A turbocharger's shaft joins its two wheels and spins at 200,000 rpm, carrying 0.76 N m. Positions run from the face welded to the turbine wheel, which is 9.5 mm across and brings a 4.99 mm pilot 1.2 mm long.

A split seal ring, 1 mm thick with a 0.7 mm wall, stands in a 10 mm housing bore at 3.9 mm. An oil drain chamber follows from 5.9 to 10.9 mm. Two floating bushes with 6 mm bores, 6 mm long, centre at 14.5 and 34.9 mm; the first needs a stop at 11.4 mm. From 38 mm a stack of three parts with 4.2 mm bores, 36.9 mm long in all, is clamped with 3 kN by an M4 nut 4.8 mm high. The bushes' bores and the foot of the stack's bore have 0.4 mm chamfers. The rotor has 0.06 mm of end play. Yearly need: 20,000.

Stiffness, a hard running surface and a sound weld are all wanted in one piece, which points to 42CrMo4 bar: turned, welded to its wheel, then induction hardened on the journals and ground.

The journals are 5.97 mm, leaving 0.03 mm for oil, and the shaft is relieved to 5.5 mm between them. Above the second journal it steps down to a 4.185 mm stem, on which the stack slides with 0.015 mm of play. The M4 thread sees 3,000 / 8.8 = 340 MPa and stays unhardened.

At the hot end a 9.5 mm land runs inside the 10 mm bore. Its ring groove is 1.06 mm wide, so the end play doesn't push the ring. A 7.4 mm groove in the drain chamber throws oil off before it reaches the ring. The 5 mm hole in the weld face is deeper than the pilot; the pocket that remains narrows the path for heat.

The part in CadQuery (millimetres):

```python
"""Shaft. Heights run from the turbine wheel's nose, 20.3 mm before the weld face at WELD_Z."""

import math
import cadquery as cq

WELD_Z = 20.3
LENGTH = 103
EDGE = 0.3
BORE_D = 10
BUSH_BORE = 6
BUSH_L = 6
BUSH_Z = (31.8, 52.2)
INNER_FILM = 0.03
END_PLAY = 0.06
JOURNAL_D = BUSH_BORE - INNER_FILM
BUSH_GAP = 0.1  # from the first bush to the shoulder, and from the second to the step
SHOULDER_Z, STEP_Z = BUSH_Z[0] - BUSH_GAP, BUSH_Z[1] + BUSH_L + BUSH_GAP
LAND_D = 9.5
RING_T = 1
RING_GROOVE_D = 8.3
RING_GROOVE_W = RING_T + END_PLAY
RING_Z = (24.2, 70.6)
THROWER_D, THROWER_W, THROWER_Z = 7.4, 1.8, (27.2, 67.3)  # the shaft's oil-throwing groove is at the first height
STEM_BORE, STEM_PLAY = 4.2, 0.015  # collar, flinger and compressor wheel slide on the stem
STEM_D = STEM_BORE - STEM_PLAY
SEAT_R = 0.3
THREAD_D = 4
THREAD_Z = (93, 100.4)
TIP_D = 3.1
SHOULDER_D, WAIST_D, WAIST_Z = 8.8, 5.5, (39, 51)
CENTRE_D = 1.2
PILOT_D = 5
AIR_POCKET_DEPTH = 2.8
SHAFT = [(TIP_D / 2 - EDGE, LENGTH), (TIP_D / 2, LENGTH - EDGE), (TIP_D / 2, THREAD_Z[1] + 0.45), (THREAD_D / 2, THREAD_Z[1]),
         (THREAD_D / 2, THREAD_Z[0] - 1), (STEM_D / 2, THREAD_Z[0] - 1.4), (STEM_D / 2, STEP_Z), (JOURNAL_D / 2, STEP_Z),
         (JOURNAL_D / 2, WAIST_Z[1]), (WAIST_D / 2, WAIST_Z[1] - 1), (WAIST_D / 2, WAIST_Z[0] + 1), (JOURNAL_D / 2, WAIST_Z[0]),
         (JOURNAL_D / 2, SHOULDER_Z), (SHOULDER_D / 2, SHOULDER_Z), (SHOULDER_D / 2, THROWER_Z[0] - 0.5),
         (LAND_D / 2, THROWER_Z[0] - 1.3), (LAND_D / 2, WELD_Z)]


def turned(outline):
    """The solid of revolution of a closed outline of (radius, z) points."""
    return cq.Workplane("XZ").polyline(outline).close().revolve(360, (0, 0, 0), (0, 1, 0))


def groove(d0, d1, z, width):
    """A ring between two diameters, from z upward."""
    return cq.Workplane("XY", origin=(0, 0, z)).circle(d1 / 2).circle(d0 / 2).extrude(width)


def drilled(d, depth, angle=140):
    """A hole up from the weld face, with a 90 degree countersink and the drill's point beyond its depth."""
    point = d / 2 / math.tan(math.radians(angle / 2))
    return turned([(0, WELD_Z), (d / 2 + EDGE, WELD_Z), (d / 2, WELD_Z + EDGE),
                   (d / 2, WELD_Z + depth), (0, WELD_Z + depth + point)])


shaft = turned([(0, LENGTH - CENTRE_D / 2 * math.sqrt(3)), (CENTRE_D / 2, LENGTH), *SHAFT, (0, WELD_Z)])
for z, d in ((SHOULDER_Z, JOURNAL_D), (STEP_Z, STEM_D)):
    shaft = (
        shaft.edges("%CIRCLE")
        .filter(lambda e: abs(e.Center().z - z) < 1e-3 and abs(e.radius() - d / 2) < 1e-3)
        .fillet(SEAT_R)
    )

result = (
    shaft
    .cut(groove(RING_GROOVE_D, BORE_D, RING_Z[0] - RING_GROOVE_W / 2, RING_GROOVE_W))
    .cut(groove(THROWER_D, BORE_D, THROWER_Z[0], THROWER_W))
    .cut(drilled(PILOT_D, AIR_POCKET_DEPTH))
)
```
